- Turning body of a 380 kg welding robot. It holds three oil-filled gear trains, and the robot is lifted by it.
- Datum: turning axis at floor level; x forward, y sideways, z up (mm).
- Turning joint: bearing ring 210 × 25, top at z 351, twelve M8 on a 187 circle. Gear shafts at x −199.8, y 28.0 (bearing 42 × 12) and x −149.0, y −46.3 (47 × 15), seats from z 329 upward. Motor at x −208, y 95, face z 377, spigot 80, four M8 on 130.
- Shoulder axis: x 100, z 615. Each side: bearing 140 × 25 backed at y ±112, seal 120 × 12. Shafts at x 99.2, z 412.1 and x 33.7, z 473.8, same bearings, seats from y ±119 inward.
- Wheels inside: 267, 150 and 118 diameter.
- Arm hub between the sides: 180 wide. Its buffers (y 78) land at x −25, z 544 and x 160, z 445.
- Cables rise through the centre.
- Covers follow this part.
- Peak 1,960 Nm at the shoulder; 400 yearly.

Three gear trains have to keep their centre distances while up to 1,960 Nm reverses through them, so one casting holds them all: a flat drum for the turning joint with two upright cases on it. Cast iron is stiff, damps gear noise and takes bearing seats directly. Sand casting suits a hollow piece this large at 400 a year.

The drum is open below and the cases are open outward, so every seat can be bored from an open side. The drum's roof is up to 46 mm thick because the main bearing and two shaft bearings are sunk into it. The cases' inner walls are 9 mm, with bosses round the seats.

The cases' inner faces stand at ±96 mm, 6 mm clear of the arm's hub on each side. Two lugs rise from the drum to meet the arm's buffers squarely. A 100 mm hole in the roof passes the cables. Each case has a 22 mm thick lifting lug with a 32 mm eye.

CAD program (CadQuery, mm):

```python
"""Gear housing."""

import math
import cadquery as cq

SHOULDER_X, SHOULDER_Z = 100, 615
RANGES = {1: (-180, 180), 2: (-100, 110), 3: (-60, 65), 4: (-185, 185), 5: (-115, 115), 6: (-400, 400)}
NEAR, FAR = -1, 1  # the sign of y
DRAFT, LEAD = 1.5, 0.5  # of cast faces; lead-in of seats and shaft ends
MAIN_BEARING = (90, 210, 25)
MAIN_OUTER_CIRCLE = 187
OUTPUT_BEARING = (100, 140, 25)
FIRST_BEARING, SECOND_BEARING = (20, 42, 12), (25, 47, 15)
OUTPUT_SEAL = (95, 120, 12)
NILOS = 0.3
CUP_TIGHT = 0.04
SHIM_BORES = {26: 19, 28: 20, 30: 25, 37: 34.5, 47: 41, 55: 49, 80: 63, 90: 82}
SPIGOT_CORD = 2
SQUEEZED = 0.8
RELIEF, RELIEF_DEPTH = 6, 1.5  # under a bearing in a blind seat, so that only its outer ring is held
CAGE_ROOM = 3
STAGE_1, STAGE_2, STAGE_3 = (1, 19, 116), (2, 17, 73), (3, 17, 87)  # axes 1 to 3


def centres(stage):
    return stage[0] * (stage[1] + stage[2]) / 2


def tips(stage):
    """Outside diameters of pinion and wheel."""
    return stage[0] * (stage[1] + 2), stage[0] * (stage[2] + 2)


def polar(radius, angle, centre=(0, 0)):
    return centre[0] + radius * math.cos(math.radians(angle)), centre[1] + radius * math.sin(math.radians(angle))


def bearing_to(a, b):
    return math.degrees(math.atan2(b[1] - a[1], b[0] - a[0]))


def ring(circle, count, first=0, centre=(0, 0)):
    return [polar(circle / 2, first + 360 * k / count, centre) for k in range(count)]


def between(radius, other, reach, hand):
    """The place that lies radius from the origin and reach from other."""
    far = math.hypot(*other)
    return polar(radius, bearing_to((0, 0), other) + hand * math.degrees(math.acos((radius**2 + far**2 - reach**2) / (2 * radius * far))))


def train(motor, angle, hand):
    """Motor, first shaft and second shaft of a main gear train about its output wheel."""
    first = polar(centres(STAGE_1), angle, motor)
    return motor, first, between(centres(STAGE_3), first, centres(STAGE_2), hand)


def ball_seat(bearing):
    """Diameter and depth of a blind seat, and of the relief under it."""
    return bearing[1], bearing[2], round(bearing[1]) - RELIEF, RELIEF_DEPTH


def cup_seat(bearing):
    return bearing[1] - CUP_TIGHT, bearing[2], SHIM_BORES[bearing[1]], CAGE_ROOM


FIRST_NEST = ball_seat(FIRST_BEARING)
SECOND_NEST = cup_seat(SECOND_BEARING)
OUTER_SEATS = 64
MOTOR_PAD = 98
OUTPUT_CAGE = (130, 4)
SWING_TRAIN, SIDE_TRAIN = train((-208, 95), -83, 1), train((-68, -197), -5, -1)  # motor 1 stands to one side, clear of the rod that moves the robot's upper arm
SHAFT_BOSS = 74
SWING_LEVEL, SIDE_LEVEL = 265, 119  # where level 0 lies: above the floor, and beside the middle plane
SWING_MOTOR_TURN = 200
SWING_RISE = 14  # the pad of motor 1 lies so much further from its gears than the others
SWING_LUG, SWING_THREAD = 24, 17  # that pad has a boss round each screw; depth of their threads
MOTOR_HOLE, DOWEL = 30, 10
DOWEL_SLOT = 0.5  # a dowel in a slot has so much room each way
MAIN_FRAME = (112, 10, 130, 8, 80, 120, 96, 26, 75)
SPIGOT = 3
MAIN_LEVEL = 61
DRUM = [(55, 0, 168), (0, 0, 168), (-140, 0, 150), (*SWING_TRAIN[0], 74)]
DRUM_LOW, DRUM_TOP, DRUM_RIM, DRUM_EDGE = 256, 375, 22, 10
DRUM_SIDE = [(-350, 345), (-235, 345), (-110, DRUM_TOP), (115, DRUM_TOP), (170, 343), (240, 343)]
CABLE_HOLE = 100
CABLE_PLATE_SCREWS = ring(120, 4, 45)
CASE = [(0, 0, 170), (-130, -235, 40), (0, -200, 88)]  # about axis 2
CASE_IN, CASE_WALL, SEAM, CASE_EDGE, CASE_ROOM = 96, 9, 170, 26, 143
EYE_AT, EYE_R, EYE_HOLE, EYE_THICK = (-140, 138), 34, 32, 22
COVER_SCREWS = [polar(155, 164 - 34 * k) for k in range(6)] + [(124, -104), (-157, -55), (-157, -150), (-137, -262), (-22, -273), (48, -258), (88, -186)]
COVER_DOWELS = [polar(155, 45), (-157, -205)]
DRAIN_AT = (30, 278)
PLUG = 16
PLUG_SEAT = (26, 2)
DRUM_FILLER_AT = (-175, 328)
GREASE_PAD = 361
POINTER = (86, 110, 5, 4)  # a rib on the far case, for the lower arm's sync mark: from, to, wide, high
CASE_LINE, DRAIN_BOSS = (195, 80, 4, 1.5), 36  # the cores meet in a shallow step across each case: angle about axis 2, from, wide, deep
TRAY_SCREWS = [polar(DRUM[k][2] - DRUM_RIM / 2, a, DRUM[k]) for k, angles in enumerate(((-78, -45, -15, 15, 45, 78), (-97, 90), (-97, -125, -153, 180), (90, 160))) for a in angles]
TRAY_SCREWS += [(x, DRUM[1][2] - DRUM_RIM / 2 + 0.5) for x in (-70, -140)]
TRAY_DOWELS = [polar(DRUM[0][2] - DRUM_RIM / 2, -30, DRUM[0][:2]), polar(DRUM[2][2] - DRUM_RIM / 2 + 2 * DOWEL_SLOT, -139, DRUM[2][:2])]
DAMPER = (30, 10)
ARM_STOPS = [((-38, 135), 180), ((132, 121), -45)]
LUG_Y, LUG_HALF, LUG_FEET = 69, 18, [(-45, -5), (70, 140)]  # the lugs that they meet stand on the drum
UP = (0, 0, 1)
DOWN = (0, 0, -1)


def hull(circles, inset=0):
    """The taut outline round circles (x, y, r)."""
    circles = [(x, y, r - inset) for x, y, r in circles]
    outermost = lambda angle: max(circles, key=lambda c: c[0] * math.cos(angle) + c[1] * math.sin(angle) + c[2])
    seen = [outermost(math.radians(a / 2 + 0.25)) for a in range(720)]
    chain = [c for c, before in zip(seen, seen[-1:] + seen) if c != before]
    normals = [bearing_to(a, b) - math.degrees(math.acos((a[2] - b[2]) / math.dist(a[:2], b[:2]))) for a, b in zip(chain, chain[1:] + chain[:1])]
    outline = cq.Sketch()
    for a, b, arrive, leave in zip(chain, chain[1:] + chain[:1], normals[-1:] + normals, normals):
        outline = outline.arc(a[:2], a[2], arrive, (leave - arrive) % 360)
        outline = outline.segment(polar(a[2], leave, a), polar(b[2], leave, b))
    return outline.assemble()


def oblong(length, width, radius, centre=(0, 0), turn=0):
    shape = cq.Sketch().rect(length, width).vertices().fillet(radius)
    return shape.moved(cq.Location(cq.Vector(*centre, 0), cq.Vector(0, 0, 1), turn))


def prism(face, plane, start, end, draft=0, edge=0):
    """A face extruded along a plane's normal from start to end, with draft, and its far edge rounded."""
    block = cq.Workplane(plane).workplane(offset=start).placeSketch(face).extrude(end - start, taper=draft)
    if edge:
        far = cq.selectors.DirectionMinMaxSelector(block.plane.zDir, end > start)
        block = block.faces(far).edges().fillet(edge)
    return block


def side_prism(face, side, start, end, draft=0, edge=0):
    return prism(face, "XZ", -side * start, -side * end, draft, edge)


def level(spots, z):
    return [(x, y, z) for x, y, *_ in spots]


def beside(spots, y, centre=(0, 0)):
    return [(centre[0] + x, y, centre[1] + z) for x, z, *_ in spots]


def boss(spots, way, d, height, draft=0):
    solids = []
    for spot in spots:
        at, along = cq.Vector(*spot), cq.Vector(*way)
        if draft:
            solids.append(cq.Solid.makeCone(d / 2, d / 2 - height * math.tan(math.radians(draft)), height, at, along))
        else:
            solids.append(cq.Solid.makeCylinder(d / 2, height, at, along))
    return cq.Workplane().newObject(solids)


def hole(body, spots, way, d, depth, lead=0):
    body = body.cut(boss(spots, way, d, depth))
    if lead:
        body = body.cut(boss(spots, way, d + 2 * lead, lead, 45))
    return body


def seat(body, spots, way, size, deeper=0):
    """A blind bearing seat with its lead-in and relief."""
    d, depth, relief, room = size
    body = hole(body, spots, way, d, depth + deeper, LEAD)
    return hole(body, spots, way, relief, depth + deeper + room)


def blend(body, feature, radius):
    """Joins a feature to the casting and fillets the corner where they meet."""
    edges = cq.Compound.makeCompound(body.edges().vals() + feature.edges().vals())
    corner = lambda e: edges.distance(cq.Vertex.makeVertex(*e.positionAt(0.5).toTuple())) > 0.001
    return body.union(feature).edges().filter(corner).fillet(radius)


AXIS_2 = (SHOULDER_X, SHOULDER_Z)
SWING_PAD, SWING_ROOF, MAIN_SEAT = (SWING_LEVEL + h for h in (MOTOR_PAD + SWING_RISE, OUTER_SEATS, MAIN_LEVEL + MAIN_BEARING[2]))
OUTPUT_CUP = CASE_IN + OUTPUT_SEAL[2] + OUTPUT_CAGE[1]
OUTPUT_BOSS = OUTPUT_CUP + 22
SPIGOT_RECESS = SPIGOT + SQUEEZED * SPIGOT_CORD  # an O-ring lies under the motor's spigot


def motor_screws(frame, at, turn):
    return ring(frame[2], 4, turn + 45, at)


SWING_SCREWS = motor_screws(MAIN_FRAME, SWING_TRAIN[0], SWING_MOTOR_TURN)


def side_room():
    motor, first, second = SIDE_TRAIN
    return hull([(0, 0, CASE_ROOM), (*second, tips(STAGE_2)[1] / 2 + 5), (*motor, 24), (*first, tips(STAGE_1)[1] / 2 + 4)])


def drum_clips():
    """Where the motor cables are clipped to the drum's flanks: place and outward direction."""
    near = [((*polar(DRUM[2][2], angle, DRUM[2]), 322), (*polar(1, angle), 0)) for angle in (197, 215)]
    angle = bearing_to(DRUM[0], DRUM[3]) - math.degrees(math.acos((DRUM[0][2] - DRUM[3][2]) / math.dist(DRUM[0][:2], DRUM[3][:2])))
    return near + [((*polar(run, angle + 90, polar(DRUM[0][2], angle, DRUM[0])), 322), (*polar(1, angle), 0)) for run in (190, 143)]


def lug(stop, angle, feet):
    """Its top lies flat against a damper of the lower arm when axis 2 stands at that angle."""
    seat_at, way = stop
    face = polar(DAMPER[1], way, seat_at)
    middle = polar(math.hypot(*face), bearing_to((0, 0), face) - angle, AXIS_2)
    rear, front = sorted(polar(side * LUG_HALF, way - angle + 90, middle) for side in (-1, 1))
    foot = (feet[0], DRUM_TOP - 25)
    return cq.Sketch().polygon([foot, (feet[1], DRUM_TOP - 25), front, rear, polar(2 * LUG_HALF, way - angle, rear), foot])


def housing_casting():
    shoulder = cq.Location(cq.Vector(*AXIS_2, 0))
    profile = (
        cq.Workplane("XZ", origin=(0, 200, 0))
        .polyline([*DRUM_SIDE, (DRUM_SIDE[-1][0], 0), (DRUM_SIDE[0][0], 0)])
        .close()
        .extrude(400)
        .edges("|Y")
        .filter(lambda e: DRUM_SIDE[0][0] + 1 < e.Center().x < DRUM_SIDE[-1][0] - 1)
        .fillet(60)
    )
    housing = (
        prism(hull(DRUM), "XY", DRUM_LOW, DRUM_TOP + 5)
        .intersect(profile)
        .edges()
        .filter(lambda e: e.BoundingBox().zmin > DRUM_LOW + 1 and not (e.geomType() == "LINE" and abs(e.tangentAt(0.5).y) > 0.999))
        .fillet(DRUM_EDGE)
    )
    housing = blend(housing, boss([(*SWING_TRAIN[0], SWING_ROOF)], UP, 2 * DRUM[3][2] - 4, SWING_PAD - SWING_ROOF, DRAFT), 5)
    for spot in SWING_SCREWS:
        screw_boss = boss([(*spot, SWING_ROOF)], UP, SWING_LUG, SWING_PAD - SWING_ROOF)
        housing = housing.union(screw_boss.faces("<Z").edges().fillet(SWING_LUG / 3))
    for side in (NEAR, FAR):
        housing = housing.union(side_prism(hull(CASE).moved(shoulder), side, SEAM, CASE_IN, 0, CASE_EDGE))
        eye = hull([(*EYE_AT, EYE_R), (-130, 30, 35), (-30, 130, 35)]).moved(shoulder)
        housing = blend(housing, side_prism(eye, side, SEAM, SEAM - EYE_THICK, 0, 5), 5)
        angle, start, width, depth = CASE_LINE
        step = oblong(CASE[0][2], width, 1, polar(start + CASE[0][2] / 2, angle), angle).moved(shoulder)
        housing = housing.cut(side_prism(step, side, CASE_IN - 1, CASE_IN + depth))
    housing = housing.union(boss(beside([DRAIN_AT], NEAR * SEAM), (0, 1, 0), DRAIN_BOSS, DRUM_RIM / 2))
    housing = hole(housing, beside([EYE_AT], -SEAM, AXIS_2), (0, 1, 0), EYE_HOLE, 2 * SEAM)
    for stop, angle, feet in zip(ARM_STOPS, RANGES[2], LUG_FEET):
        housing = housing.union(side_prism(lug(stop, angle, feet), FAR, LUG_Y, CASE_IN + CASE_WALL))
    pointer = oblong(POINTER[1] - POINTER[0], POINTER[2], 2, (sum(POINTER[:2]) / 2, 0)).moved(shoulder)
    housing = housing.union(side_prism(pointer, FAR, CASE_IN, CASE_IN - POINTER[3], 20))
    housing = housing.cut(prism(hull(DRUM, DRUM_RIM), "XY", DRUM_LOW, SWING_ROOF, 0, 5))
    housing = hole(housing, [(0, 0, SWING_ROOF)], UP, CABLE_HOLE, 60)
    for side in (NEAR, FAR):
        housing = housing.cut(side_prism(side_room().moved(shoulder), side, SEAM, CASE_IN + CASE_WALL, 0, 8))
        out = (0, side, 0)
        housing = blend(housing, boss(beside([(0, 0)], side * (CASE_IN + 2), AXIS_2), out, OUTPUT_BEARING[1] + 16, OUTPUT_BOSS - CASE_IN - 2), 4)
        housing = blend(housing, boss(beside(SIDE_TRAIN[1:], side * (CASE_IN + 2), AXIS_2), out, SHAFT_BOSS, SIDE_LEVEL - CASE_IN - 2), 4)
    return housing


motor, first, second = SWING_TRAIN
housing = housing_casting()
# axis 1
housing = hole(housing, [(0, 0, SWING_ROOF)], UP, MAIN_BEARING[1], MAIN_SEAT - SWING_ROOF, 2 * LEAD)
housing = hole(housing, [(0, 0, MAIN_SEAT)], UP, 156, 2)
housing = hole(housing, level(ring(MAIN_OUTER_CIRCLE, 12), MAIN_SEAT), UP, 8, 17)
housing = seat(housing, [(*first, SWING_ROOF)], UP, FIRST_NEST)
housing = seat(housing, [(*second, SWING_ROOF)], UP, SECOND_NEST, NILOS)
housing = hole(housing, [(*second, GREASE_PAD)], UP, PLUG_SEAT[0], DRUM_TOP - GREASE_PAD)
housing = hole(housing, [(*second, GREASE_PAD)], DOWN, PLUG, GREASE_PAD - SWING_ROOF)
housing = hole(housing, level(TRAY_SCREWS, DRUM_LOW), UP, 8, 20)
housing = hole(housing, level(TRAY_DOWELS, DRUM_LOW), UP, DOWEL, 14, LEAD)
housing = hole(housing, [(*motor, SWING_PAD)], DOWN, MAIN_FRAME[4], SPIGOT_RECESS, LEAD)
housing = hole(housing, [(*motor, SWING_PAD)], DOWN, MOTOR_HOLE, SWING_PAD - SWING_ROOF + 1)
housing = hole(housing, level(SWING_SCREWS, SWING_PAD), DOWN, 8, SWING_THREAD)
housing = hole(housing, level(CABLE_PLATE_SCREWS, DRUM_TOP), DOWN, 6, DRUM_TOP - MAIN_SEAT)
for spot, side, depth in ((DRAIN_AT, NEAR, DRUM_RIM + 1), (DRUM_FILLER_AT, FAR, DRUM_RIM + 8)):
    housing = hole(housing, beside([spot], side * SEAM), (0, -side, 0), PLUG_SEAT[0], SEAM - DRUM[0][2] + PLUG_SEAT[1])
    housing = hole(housing, beside([spot], side * DRUM[0][2]), (0, -side, 0), PLUG, depth)
for spot, out in drum_clips():
    housing = hole(housing, [spot], [-c for c in out], 5, 11)
# axes 2 and 3
for side in (NEAR, FAR):
    inward, on = (0, -side, 0), lambda spots, y: beside(spots, side * y, AXIS_2)
    housing = hole(housing, on([(0, 0)], OUTPUT_BOSS), inward, OUTPUT_BEARING[1] - CUP_TIGHT, OUTPUT_BOSS - OUTPUT_CUP, LEAD)
    housing = hole(housing, on([(0, 0)], OUTPUT_CUP), inward, *OUTPUT_CAGE)
    housing = hole(housing, on([(0, 0)], CASE_IN + OUTPUT_SEAL[2]), inward, *OUTPUT_SEAL[1:], 2 * LEAD)
    for spot, nest in zip(SIDE_TRAIN[1:], (FIRST_NEST, SECOND_NEST)):
        housing = seat(housing, on([spot], SIDE_LEVEL), inward, nest)
    housing = hole(housing, on(COVER_SCREWS, SEAM), inward, 8, 18)
    housing = hole(housing, on(COVER_DOWELS, SEAM), inward, DOWEL, 14, LEAD)

result = housing
```
